This piece holds the stator core of a 1.5 kW servo motor, passes on its 21.5 N m, and keeps two end shields 92 mm apart. Measured from the front joint face (z = 0) and the shaft axis, y up, x right seen from the rear: the core, 118.2 mm across, fills z 12 to 72; the shields have 124 H7 seats 5.5 mm deep, M5 tie screws at (57, 35), (-35, 57), (-57, -35) and (35, -57), and 5 mm dowels reaching in 4 mm at (-57, 35). On top, at y = 65, sit a connector tower (M3 screws 47 mm across by 24.6 along, centred at z 70.5), a socket 20.9 x 6.7 mm at z 83.7, an M4 earth screw at x -4, z 60, and a 3 mm core pin at x 15, z 61; 13 mm bolt heads pass 72.5 mm out on the diagonals. It runs at about 100 °C, sealed to IP65, 20,000 a year.

The section is the same from end to end, so it is extruded in 6063-T6 and sawn; the four 6 mm ways for the tie screws come with it. The core must stay tight at 100 °C, where aluminium outgrows steel. The bore is 118 mm, 0.2 mm under the core, and at 160 °C it grows by 118 x 23.5e-6 x 140 = 0.39 mm to let the core in. The raw 115.5 mm bore stays ahead of z = 12 as the core's stop; behind z = 75 the bore opens to 118.6 mm, so the core passes freely until it reaches its seat.

Turned spigots of 123.98 mm centre the shields, each with a groove for a 1.5 mm O-ring. The thinnest wall round the bore, 1.55 mm, lies under the rear groove. Ridges 84 mm wide carry screws and tower; between them the barrel's 65.5 mm radius clears the bolt heads by 0.5 mm. Shallow grooves run along the ridges.

The model, in FreeCAD:

```python
"""Housing."""

import FreeCAD as App
import Part
from FreeCAD import Vector
from math import hypot, radians, tan

FRAME = 130
LEAD_IN = 0.5
PITCH = {2.5: 0.45, 3: 0.5, 4: 0.7, 5: 0.8, 6: 1}
DRILL_POINT = 140
GLAND_W = 2
GLAND_DEPTH = 1.15
GLAND_AT = 1.5
RIDGE_W, RIDGE_R, BARREL_R, ROOT_R = 84, 3, 65.5, 4
FRONT_L = 19
HOUSING_L = 92
GROOVE_W, GROOVE_DEPTH, GROOVE_R = 4, 2.5, 0.5
TOP_GROOVES, SIDE_GROOVES = (29, 34.5), (22.5, 28, 33.5)
TIE_X = 57
TIE_Y = 35
TIE_VOID = 6
TIES = [(TIE_X, TIE_Y), (-TIE_Y, TIE_X), (-TIE_X, -TIE_Y), (TIE_Y, -TIE_X)]
DOWEL = (-TIE_X, TIE_Y)
DOWEL_SOCKET = (5.3, 5)
RAW_BORE, STATOR_D, REAR_BORE = 115.5, 118, 118.6
SPIGOT_D, SPIGOT_L, SPIGOT_PLAY = 124, 5, 0.02  # one on each end of the housing centres a shield; js6 on its own size, in a seat H7
SHEET_T, SHEETS, STACK_AT = 0.5, 120, 31
STACK_L = SHEETS * SHEET_T
STACK_END = STACK_AT + STACK_L
KEY_PIN = (15, 80)
SPRING_PIN = (3, 10)
OUTER_CHEEK = (24, 9.8)
BOARD_T = 1.6
RING_AT = STACK_END + OUTER_CHEEK[1]
TAIL = (2.4, 0.6)
WINDOW_W, WINDOW_L, WINDOW_R, WINDOW_AT = 21, 6.8, 2.2, RING_AT + BOARD_T + TAIL[1] / 2
POWER_AT = 89.5
FOOT_HOLES = (47, 24.6)
FOOT_THREAD = (3, 6)
EARTH = (-4, 79)
EARTH_D = 4
EARTH_SPOT = (10, 0.3)


def lean(height, angle):
    return height * tan(radians(angle))


def revolved(points):
    """A half section through points (radius, z), revolved about Z."""
    corners = [Vector(r, 0, z) for r, z in points]
    face = Part.Face(Part.makePolygon(corners + corners[:1]))
    return face.revolve(Vector(0, 0, 0), Vector(0, 0, 1), 360)


def bored(path):
    """The room inside a bore's path."""
    return revolved([(0, path[0][1]), *path, (0, path[-1][1])])


def turned_off(path):
    """All that lies outside a turned path."""
    return revolved([(FRAME, path[0][1]), *path, (FRAME, path[-1][1])])


def drilled_depth(thread):
    return thread[1] + 2 * PITCH[thread[0]]


def blind_hole(d, depth, thread=None):
    """A hole that runs down from its mouth at the origin and ends in the drill's point."""
    mouth = [(thread[0] / 2, 0), (thread[0] / 2, -thread[1]), (d / 2, -thread[1])] if thread else [(d / 2, 0)]
    return revolved([(0, 0), *mouth, (d / 2, -depth), (0, -depth - lean(d / 2, 90 - DRILL_POINT / 2))])


def tapped_hole(thread):
    return blind_hole(thread[0] - PITCH[thread[0]], drilled_depth(thread), thread)


def facing_front(x, y, z):
    """A place whose own Z looks toward the shaft's tip."""
    return App.Placement(Vector(x, y, z), App.Rotation(Vector(0, 1, 0), 180))


def facing_up(y, z, x=0):
    """A place whose own Z looks up, and whose own Y looks toward the shaft's tip."""
    return App.Placement(Vector(x, y, z), App.Rotation(Vector(1, 0, 0), -90))


def rectangle(width, height):
    return Part.Plane().toShape(-width / 2, width / 2, -height / 2, height / 2)


def block(width, height, z, length):
    """A box centred on the Z axis."""
    return Part.makeBox(width, height, length, Vector(-width / 2, -height / 2, z))


def upright_edges(shape):
    """The edges along Z, each with the x and y of its foot."""
    found = []
    for e in shape.Edges:
        if len(e.Vertexes) == 2:
            a, b = e.Vertexes
            if hypot(a.X - b.X, a.Y - b.Y) < 1e-5 and abs(a.Z - b.Z) > 1:
                found.append((e, a.X, a.Y))
    return found


def ridge_roots():
    """The points where the barrel runs into the ridges, in the group nearest to the axis."""
    face = Part.Face(Part.Wire(Part.makeCircle(BARREL_R)))
    face = face.common(rectangle(FRAME - 10, FRAME - 10)).Faces[0]
    face = face.fuse(rectangle(FRAME, RIDGE_W))
    face = face.fuse(rectangle(RIDGE_W, FRAME))
    meets = [(v.X, v.Y) for v in face.Vertexes
             if min(abs(v.X), abs(v.Y)) > RIDGE_W / 2 - 0.01
             and max(abs(v.X), abs(v.Y)) > RIDGE_W / 2 + 1
             and hypot(v.X, v.Y) < BARREL_R + 0.01]
    nearest = min(round(hypot(x, y)) for x, y in meets)
    return [(x, y) for x, y in meets if round(hypot(x, y)) == nearest]


def frame_body(z, length):
    """Four ridges, with the barrel showing in the corners, which leave room for the mounting bolts."""
    barrel = Part.makeCylinder(BARREL_R, length, Vector(0, 0, z))
    barrel = barrel.common(block(FRAME - 10, FRAME - 10, z, length))
    body = barrel.fuse(block(FRAME, RIDGE_W, z, length)).fuse(block(RIDGE_W, FRAME, z, length))
    body = body.removeSplitter().Solids[0]
    roots = ridge_roots()
    body = body.makeFillet(ROOT_R, [e for e, x, y in upright_edges(body)
                                    if any(hypot(x - u, y - v) < 0.01 for u, v in roots)])
    corner = hypot(FRAME / 2, RIDGE_W / 2)
    return body.makeFillet(RIDGE_R, [e for e, x, y in upright_edges(body) if abs(hypot(x, y) - corner) < 0.01])


def spigot_path(face, way):
    """A spigot of the housing and its joint face, from the spigot's tip outward; way is the side that it stands on."""
    r, tip = (SPIGOT_D - SPIGOT_PLAY) / 2, face + way * SPIGOT_L
    return [(r - LEAD_IN, tip), (r, tip - way * LEAD_IN), (r, face)]


def gland(face, way):
    """The O-ring groove in a spigot: its floor's radius and both flanks."""
    return SPIGOT_D / 2 - GLAND_DEPTH, face + way * GLAND_AT, face + way * (GLAND_AT + GLAND_W)


def groove_section(r, z0, z1):
    return turned_off([(r, z0), (r, z1)])


def housing_extrusion():
    """The extrusion: grooved ridges, the raw bore and four ways for the tie screws."""
    z, length = -SPIGOT_L, HOUSING_L + 2 * SPIGOT_L
    body = frame_body(z, length)
    grooves = []
    for end in (FRAME / 2, -FRAME / 2):
        for side in (1, -1):
            for place in SIDE_GROOVES:
                corner = Vector(end - GROOVE_DEPTH, side * place - GROOVE_W / 2, z)
                grooves.append(Part.makeBox(2 * GROOVE_DEPTH, GROOVE_W, length, corner))
            for place in TOP_GROOVES:
                corner = Vector(side * place - GROOVE_W / 2, end - GROOVE_DEPTH, z)
                grooves.append(Part.makeBox(GROOVE_W, 2 * GROOVE_DEPTH, length, corner))
    body = body.cut(grooves)
    # the lips and the floors' corners
    rounded = [e for e, x, y in upright_edges(body)
               if max(abs(x), abs(y)) > FRAME / 2 - GROOVE_DEPTH - 0.01 and min(abs(x), abs(y)) < RIDGE_W / 2 - RIDGE_R - 1]
    body = body.makeFillet(GROOVE_R, rounded)
    ways = [Part.makeCylinder(TIE_VOID / 2, length, Vector(x, y, z)) for x, y in TIES]
    return body.cut([Part.makeCylinder(RAW_BORE / 2, length, Vector(0, 0, z))] + ways)


def cross_hole(d, depth, x, z):
    """A round hole that runs down from the top of the frame."""
    return Part.makeCylinder(d / 2, depth, Vector(x, FRAME / 2, z), Vector(0, -1, 0))


HOUSING_ENDS = [(0, -1), (HOUSING_L, 1)]
HOUSING_BORE = [(REAR_BORE / 2 + LEAD_IN, HOUSING_L + SPIGOT_L), (REAR_BORE / 2, HOUSING_L + SPIGOT_L - 1), (REAR_BORE / 2, STACK_END - FRONT_L + 3),
                (STATOR_D / 2, STACK_END - FRONT_L + 1), (STATOR_D / 2, STACK_AT - FRONT_L)]

housing = housing_extrusion()
for end in HOUSING_ENDS:
    housing = housing.cut(turned_off(spigot_path(*end)))
    housing = housing.cut(groove_section(*gland(*end)))
housing = housing.cut(bored(HOUSING_BORE))

window = Part.makeBox(WINDOW_W, FRAME / 8, WINDOW_L,
                      Vector(-WINDOW_W / 2, FRAME / 2 - FRAME / 8, WINDOW_AT - FRONT_L - WINDOW_L / 2))
window = window.makeFillet(WINDOW_R, [e for e in window.Edges if abs(e.BoundBox.YLength - FRAME / 8) < 0.01])
housing = housing.cut(window)
housing = housing.cut(cross_hole(EARTH_D, FRAME / 8, EARTH[0], EARTH[1] - FRONT_L))
housing = housing.cut(cross_hole(SPRING_PIN[0], FRAME / 8, KEY_PIN[0], KEY_PIN[1] - FRONT_L))
housing = housing.cut(cross_hole(EARTH_SPOT[0], EARTH_SPOT[1], EARTH[0], EARTH[1] - FRONT_L))

for x in (-FOOT_HOLES[0] / 2, FOOT_HOLES[0] / 2):
    for z in (-FOOT_HOLES[1] / 2, FOOT_HOLES[1] / 2):
        place = facing_up(FRAME / 2, POWER_AT - FRONT_L + z, x)
        housing = housing.cut(tapped_hole(FOOT_THREAD).transformed(place.toMatrix()))

for place in (facing_front(*DOWEL, 0), App.Placement(Vector(*DOWEL, HOUSING_L), App.Rotation())):
    housing = housing.cut(blind_hole(*DOWEL_SOCKET).transformed(place.toMatrix()))

result = housing.removeSplitter()
Part.show(result)
```
